We need the hand knob on the door of a tabletop steriliser. Staff swing the door by it, then lock it with half a turn, using one hand. Datum: the floor of the round well in which the knob turns, on the shaft's axis.

- Well: 150 mm across at its floor, slightly wider towards the front, about 10 mm deep at its sides but only 2 mm at top and bottom, as the door's front is bulged.
- Shaft: steel, 11.95 mm, ending 31.5 mm ahead of the floor. A 4 mm spring pin, 22 mm long, crosses it at 25 mm and must not stand out.
- Torque: 2 N m in use; it must survive 4 N m.
- Push on the knob as the door closes: about 30 N.
- Gloved fingers must get a firm hold.
- Flame-retardant; wiped with ethanol.
- 2,000 a year.

The knob is a shallow cone, 148 mm across, which fills the well with 1 mm to spare all round. From it rises a dome, scooped away on both sides so that a bar about 22 mm thick is left as grip.

The grip stands 21 mm above the scoops and is about 70 mm long at finger height. Fingers press about 10 mm in from its ends, so a torque of 2 N m takes a pair of forces of only 2,000 / 50 = 40 N.

It is moulded in flame-retardant ABS, hollow, with 3 mm walls, as a solid dome would sink and warp. The grip's sides lean by 4°, so they leave the mould.

A central boss takes the shaft. The spring pin goes across the grip, where boss and walls merge, and has about 5 mm of plastic on each side. At 4 N m it presses there with 235 / (4 × 5) = 12 MPa. Its ends lie 0.5 mm below the surface. Shaft bore and cross hole are drilled in a jig after moulding.

The part in build123d (millimetres):

```python
"""Knob. The origin is on the shaft's axis at the knob's back, 1 mm ahead of the well's floor; z points to the front."""

import math
from build123d import *

WALL = 3
KNOB_D = 148
DOME_D = 100
DOME_H = 38
GRIP = 22
KNOB_BORE_L, KNOB_PIN_Z = 31, 24
SHAFT_D = 12
LOW = (Align.CENTER, Align.CENTER, Align.MIN)
CUT = Mode.SUBTRACT
X, Y, Z = Vector(1, 0, 0), Vector(0, 1, 0), Vector(0, 0, 1)


def on(at, z, x=None):
    """The place at a point, with its z axis along z."""
    return Plane(at, x_dir=x, z_dir=z).location


def front_plane(y):
    """The XZ plane at a y: sketch x and y are x and z, and its normal points to -y."""
    return Plane.XZ.offset(-y)


def outline(*corners):
    """A face through corners (x, y) and rounded corners (x, y, radius)."""
    with BuildSketch(mode=Mode.PRIVATE) as shape:
        with BuildLine():
            Polyline(*[c[:2] for c in corners], close=True)
        make_face()
        for x, y, radius in (c for c in corners if len(c) > 2):
            fillet(shape.vertices().sort_by_distance((x, y))[0], radius)
    return shape.sketch


def prism(section, axis, start, end, mode=Mode.ADD):
    """Extrudes a section along an axis; its x and y are the other two axes, in their order."""
    plane, way = {"X": (Plane.YZ.offset(start), X), "Y": (front_plane(start), Y), "Z": (Plane.XY.offset(start), Z)}[axis]
    extrude(plane * section, end - start, dir=way, mode=mode)


def block(xs, ys, zs, mode=Mode.ADD):
    with Locations((min(xs), min(ys), min(zs))):
        Box(*(abs(b - a) for a, b in (xs, ys, zs)), align=Align.MIN, mode=mode)


def rods(d, length, way, places, mode=Mode.ADD):
    with Locations(*[on(p, way) for p in places]):
        Cylinder(d / 2, length, align=LOW, mode=mode)


def holes(d, depth, way, places):
    rods(d, depth, way, places, CUT)


def drilled(d, depth, way, places, thread=None):
    """Blind holes that end in the drill's point; thread: its diameter and depth."""
    holes(d, depth, way, places)
    with Locations(*[on(Vector(p) + way * depth, way) for p in places]):
        Cone(d / 2, 0, 0.3 * d, align=LOW, mode=CUT)
    if thread:
        holes(*thread, way, places)


def bosses(d, length, way, places):
    """Moulded bosses, d across at their free end, that widen along way."""
    with Locations(*[on(p, way) for p in places]):
        Cone(d / 2, d / 2 + length * math.tan(math.radians(0.6)), length, align=LOW)


def cored(d, seat, length, way, places):
    """Moulded holes: a straight seat, then a taper."""
    holes(d, seat, way, places)
    with Locations(*[on(Vector(p) + way * seat, way) for p in places]):
        Cone(d / 2, d / 2 - (length - seat) * math.tan(math.radians(0.55)), length - seat, align=LOW, mode=CUT)


def knob_body(inset):
    """A shallow cone with a dome, scooped at both sides of the grip."""
    foot = 9
    ball = ((DOME_D / 2) ** 2 + (DOME_H - foot) ** 2) / (2 * (DOME_H - foot))
    with BuildPart(mode=Mode.PRIVATE) as body:
        with BuildSketch(Plane.XZ) as section:
            with Locations((0, DOME_H - ball)):
                Circle(ball - inset)
            add(outline((0, -1), (DOME_D, -1), (DOME_D, 60), (0, 60)), mode=Mode.INTERSECT)
            add(outline((0, -1), (KNOB_D / 2 - inset + 0.05, -1), (KNOB_D / 2 - inset - 0.15, 4.5 - inset, 1), (0, 19 - inset)))
            fillet(section.vertices().sort_by_distance((DOME_D / 2, foot))[0], WALL / 2 + inset)
        revolve(axis=Axis.Z)
        for s in (-1, 1):
            prism(outline((s * (GRIP / 2 - inset - 1), 45), (s * (GRIP / 2 - inset + 1), 17 - inset, 4 + inset), (s * 60, 17 - inset), (s * 60, 45)), "Y", -60, 60, CUT)
            if inset:  # the hollow's corners
                dome = body.faces().filter_by(GeomType.SPHERE).edges()
                fillet([e for e in body.edges(Select.NEW) if e in dome], inset / 2)
    return body.part


def knob_moulding():
    with BuildPart(mode=Mode.PRIVATE) as knob:
        add(knob_body(0))
        add(knob_body(WALL), mode=CUT)
        block((-80, 80), (-80, 80), (-2, 0), CUT)
        bosses(18, DOME_H - 2.5, Z, [(0, 0, 0)])
        cored(SHAFT_D - 0.5, 1, DOME_H - 3, Z, [(0, 0, 0)])
    return knob.part


with BuildPart() as knob:
    add(knob_moulding())
    drilled(SHAFT_D, KNOB_BORE_L, Z, [(0, 0, 0)])
    holes(4, 40, X, [(-20, 0, KNOB_PIN_Z)])  # for the spring pin

result = knob.part
```
